This part closes the right side of the robot between its two wheels, inside the track, to keep gravel out of the track's inner teeth. It must also stop two rubber drain flaps, 1 mm thick, from working off their pegs, two to a flap.

Distances are out from the robot's middle, ahead of the rear axle, and up from the floor. The wheels' rims have radii of 49.3 mm (axle at 0, 56) and 43.3 mm (axle at 250, 50), and their faces lie 144.5 out. The track's inner face is 6.7 mm up below, and above falls from 105.3 over the rear axle to 93.3 over the front one. Its teeth reach 138.5 out.

Two 7 mm posts, drilled for 2.9 mm screws, end 120 out, at (71, 56) and (185, 56). The pegs end 103 out, 64 up, at 102, 118, 136 and 152 ahead. Expect kicks and pool walls. 40,000 a year.

The outline follows from what turns round it: arcs 0.9 and 1.2 mm outside the wheels' rims, and edges 0.7 to 1 mm inside the track. The lower edge runs level, 7.5 mm up, from one wheel's arc to the other's: a step up of 5 mm near the front wheel would leave a gap 5.8 mm high and about 37 mm long over the track, and gravel smaller than that would get to the teeth. The edge's ends are only 1 mm high, so they reach in under the wheels' rims, and a stone over 2.6 mm can't pass there; ends 3.5 mm high would let through 4.4 mm. The rim starts 139 mm out, just past the track's teeth, and the face lies at 143.5, 1 mm inside the wheels' faces, so it isn't the first thing to meet a wall.

It is an ASA moulding with a face 2.8 mm thick, or 1.5 mm under a shallow recess. Four ribs, 15 mm deep and 1.9 mm thick at the root, stiffen it against kicks. Two bosses reach in to the posts, and the screws sit at the bottom of 6.6 mm wells on 2 mm of plastic.

One more rib, 56 mm long, runs 37 mm inward and ends 0.3 mm from the pegs. A 1 mm flap cannot pass that gap, so the flaps need no other fastening. With 0.55 degrees of draft a side, this rib thins from 2.1 mm to 1.4 at its tip. Everything draws in one direction, so a two-plate mould is enough.

The model, in FreeCAD:

```python
"""Right side cover."""

import math
import FreeCAD as App
import Part
from FreeCAD import Vector

DRAFT = 0.7
RIGHT = Vector(1, 0, 0)
LEFT = Vector(-1, 0, 0)
WHEELBASE, REAR_R, FRONT_R = 250, 56, 50
REAR, FRONT = (0, REAR_R), (WHEELBASE, FRONT_R)
BAND = 3.5
LUG_H = 3.2
REAR_RIM, FRONT_RIM = REAR_R - LUG_H - BAND, FRONT_R - LUG_H - BAND
TRACK_SHORT = 10
RUN = WHEELBASE - TRACK_SHORT / 2
RUN_SLOPE = 2 * math.atan((REAR_R - FRONT_R) / RUN)
SIDE_OUT = 100
COVER_SCREWS = [(71, 56), (185, 56)]
COVER_SEAT, COVER_IN, COVER_OUT = 120, 139, 143.5
DRAIN_Z = 40
FLAP_PEG_Z = DRAIN_Z + 24


def slope(degrees):
    return math.tan(math.radians(degrees))


def post(at, way, d, length, draft=DRAFT):
    """A round post or core pin, d across at its foot, that narrows along way."""
    if draft:
        return Part.makeCone(d / 2, d / 2 - length * slope(draft), length, Vector(*at), way)
    return Part.makeCylinder(d / 2, length, Vector(*at), way)


def figure(x, points):
    """A polygon in the side view at x, drawn in (y, z)."""
    corners = [Vector(x, y, z) for y, z in points]
    return Part.makePolygon(corners + corners[:1])


def oblong(x, at, w, h):
    """A rectangle in the side view at x, centred on at."""
    y, z = at
    return figure(x, [(y - w / 2, z - h / 2), (y + w / 2, z - h / 2), (y + w / 2, z + h / 2), (y - w / 2, z + h / 2)])


def skin(wires):
    return Part.makeLoft(wires, True, True)


def pad(x, at, w, h, length, draft=DRAFT):
    """A rib, w x h in the side view at x, that narrows along x (against it, if length is negative)."""
    less = abs(length) * slope(draft)
    return skin([oblong(x, at, w, h), oblong(x + length, at, w - 2 * less, h - 2 * less)])


def cover_outline(x, ends, edges):
    """The side cover between the wheels, drawn in from its ends and from its long edges."""
    top = lambda y: REAR_R + REAR_RIM - 0.7 - edges - y * math.tan(RUN_SLOPE)
    foot, r, f = LUG_H + BAND + 0.8 + edges, REAR_RIM + 0.9 + ends, FRONT_RIM + 1.2 + ends
    reach = lambda radius, centre, z: math.sqrt(radius ** 2 - (z - centre[1]) ** 2)
    high, low, fore = top(27) - 3.5, foot + 1, top(225) - 3  # the lower ends reach in under the wheels' rims
    tail_high, tail_low = reach(r, REAR, high), reach(r, REAR, low)
    head_low, head_high = WHEELBASE - reach(f, FRONT, low), WHEELBASE - reach(f, FRONT, fore)
    tail = Part.Arc(Vector(x, tail_high, high), Vector(x, r, REAR_R), Vector(x, tail_low, low)).toShape()
    head = Part.Arc(Vector(x, head_low, low), Vector(x, WHEELBASE - f, FRONT_R), Vector(x, head_high, fore)).toShape()
    under = Part.makePolygon([
        Vector(x, tail_low, low),
        Vector(x, tail_low + 0.5, foot),
        Vector(x, head_low - 0.5, foot),
        Vector(x, head_low, low),
    ])
    over = Part.makePolygon([
        Vector(x, head_high, fore),
        Vector(x, head_high - 0.5, top(head_high)),
        Vector(x, tail_high + 0.5, top(tail_high)),
        Vector(x, tail_high, high),
    ])
    return Part.Wire([tail] + under.Edges + [head] + over.Edges)


scoop = [
    figure(COVER_OUT + 0.2, [(66, 15), (190, 17), (180, 38), (108, 40)]),
    figure(COVER_OUT - 1.3, [(92, 26), (176, 27), (172, 31), (112, 32)]),
]

cover = skin([
    cover_outline(COVER_IN, 0, 0),
    cover_outline(COVER_IN + 2.2, 0.2, 0.1),
    cover_outline(COVER_OUT - 0.5, 5, 1),
    cover_outline(COVER_OUT, 9, 2.2),
])
cover = cover.cut(skin([cover_outline(COVER_IN - 0.5, 4, 2.2), cover_outline(COVER_OUT - 2.8, 8.5, 2.8)]))
cover = cover.cut(skin(scoop))

posts = [post((COVER_OUT - 2, *at), LEFT, 10.4, COVER_OUT - 2 - COVER_SEAT) for at in COVER_SCREWS]
ribs = [
    pad(COVER_OUT - 2, at, w, h, -16, draft=0.55)
    for at, w, h in (((126, 19), 150, 1.9), ((128, 87), 158, 1.9), ((100, 53), 1.9, 68), ((156, 53), 1.9, 68))
]
ribs.append(pad(COVER_OUT - 2, (128, FLAP_PEG_Z), 56, 2.1, SIDE_OUT + 5.3 - COVER_OUT, draft=0.55))  # keeps the drain flaps on their pegs
cover = cover.fuse(posts + ribs).removeSplitter()

cover = cover.cut([post((COVER_OUT, *at), LEFT, 6.6, COVER_OUT - COVER_SEAT - 2) for at in COVER_SCREWS])
cover = cover.cut([post((COVER_SEAT, *at), RIGHT, 3.2, 3, 0) for at in COVER_SCREWS])

result = cover.removeSplitter()
Part.show(result)
```
